In crimping pliers, pairs of 2.8 mm hardened plates must be joined for good with 5.9 mm between their inner faces. Five identical pieces do this in each tool, 250,000 a year, through 3.4 mm holes in the plates. One of them is also the pivot of a 3 mm thick pawl with a 5 mm hole, which can thrust against it with about 1 kN at mid-span. Another stops the jaw when the tool springs open. Some lie inside the plastic grips, where only 0.68 mm is free above the plates' outer faces.

The shoulders set the gap, so the body is 5.9 mm long and the plates are riveted hard against it. Its diameter of 4.89 mm lets the pawl turn with 0.11 mm of play and leaves shoulders 0.75 mm wide around the 3.4 mm tenons.

With 1 kN at mid-span the bending stress is at most 1000 × 5.9 / 4 / 11.5 = 128 MPa. A bolt steel, 23MnB4, carries that without hardening, and so its ends can still be riveted cold. At this number the studs are cold-headed.

The set heads are 4.2 mm across and stand only 0.5 mm proud, so that a grip slides over them. One stud serves all five places, which saves tooling and sorting.

The model, in OpenSCAD:

```openscad
// Spacer stud.

$fn = 96;

PLATE = 2.8; // cold-rolled strip, within 0.06
GAP = 5.9; // between the plates' inner faces
FACE = GAP / 2 + PLATE;
PLAY = 0.11;
// the least hole that a punch makes, and a head over it
TENON = 3.4;
STUD_HEAD = 4.2;
STUD_RIM = 0.3;
STUD_DOME = 0.2;
STUD = 5;
SPACER_BODY = [[(STUD - PLAY) / 2, 0], [(STUD - PLAY) / 2, GAP / 2]];
STUD_END = [
    [TENON / 2, GAP / 2],
    [TENON / 2, FACE],
    [STUD_HEAD / 2, FACE],
    [STUD_HEAD / 2, FACE + STUD_RIM]
];

module rivet(shank, dome) {
    r = shank[len(shank) - 1][0];
    z = shank[len(shank) - 1][1];
    dome_radius = (r^2 + dome^2) / (2 * dome);
    dome_angle = asin(r / dome_radius);
    steps = 12;
    dome_arc = [
        for (i = [1 : steps])
            let (a = dome_angle * (1 - i / steps))
            [dome_radius * sin(a), z + dome - dome_radius * (1 - cos(a))]
    ];

    rotate_extrude()
        for (side = [0, 1])
            mirror([0, side])
                polygon(concat([[0, 0]], shank, dome_arc));
}

rivet(concat(SPACER_BODY, STUD_END), STUD_DOME);
```
